Four thin copper rings, one inside another, shade the coldest surfaces of a cryopump from the inlet. Design the frame that holds them and carries their heat away.

Work from the frame's underside, on the pump's axis. The rings are soldered up against it by flat lips about 2 mm wide, whose inner edges lie at radii of 1.5, 7.5, 13.5 and 19.5 mm. The outermost ring reaches a radius of 28.5 mm. Four blocks with M3 threads, 90° apart on a 40.5 mm radius, support the frame over indium foil. They are fixed inside a cold cup of 89 mm bore.

Gas must pass freely between the rings and round them. Up to 1.2 W of radiation falls on the rings, and they should stay within about 5 K of the blocks. It works in high vacuum, and lifts out for cleaning. We make 300 pumps a year, with one frame in each.

A plain cross does the job: two bars through the centre reach all four blocks and cross every ring's lip four times. It is laser cut from 1.5 mm OFHC copper, tumbled to take off the burr, and nickel plated.

The bars are 4 mm wide, which covers little of the gas's path. Each spoke has a section of 6 mm² and carries a quarter of the heat. Even if all of it landed at the centre, the rise would be 0.3 W × 40.5 mm / (400 W/m·K × 6 mm²) = 5 K. In fact it lands spread over the rings, so they stay closer to the blocks.

Each spoke ends in a 7 mm eye with a 3.4 mm hole for its M3 screw. The eye gives the screw's washer and the indium a wider seat than the bar would, and stops 0.5 mm short of the cup's wall.

The part in FreeCAD (millimetres):

```python
"""Spider."""

import FreeCAD as App
import Part
from FreeCAD import Vector

CLEAR = {3: 3.4, 4: 4.5, 5: 5.5, 6: 6.4}  # screw: clearance hole
SPIDER_EYE, SPOKE_W, SPIDER_T, LOUVRE_SCREW_R = 7, 4, 1.5, 40.5
LOUVRE_SCREWS = [
    Vector(LOUVRE_SCREW_R, 0, 0),
    Vector(0, LOUVRE_SCREW_R, 0),
    Vector(-LOUVRE_SCREW_R, 0, 0),
    Vector(0, -LOUVRE_SCREW_R, 0),
]

eyes = [Part.makeCylinder(SPIDER_EYE / 2, SPIDER_T, p) for p in LOUVRE_SCREWS]
spoke_x = Part.makeBox(2 * LOUVRE_SCREW_R, SPOKE_W, SPIDER_T,
                       Vector(-LOUVRE_SCREW_R, -SPOKE_W / 2, 0))
spoke_y = Part.makeBox(SPOKE_W, 2 * LOUVRE_SCREW_R, SPIDER_T,
                       Vector(-SPOKE_W / 2, -LOUVRE_SCREW_R, 0))
part = spoke_x.multiFuse([spoke_y] + eyes).removeSplitter()

for p in LOUVRE_SCREWS:
    part = part.cut(Part.makeCylinder(CLEAR[3] / 2, SPIDER_T, p))

result = part
Part.show(result)
```
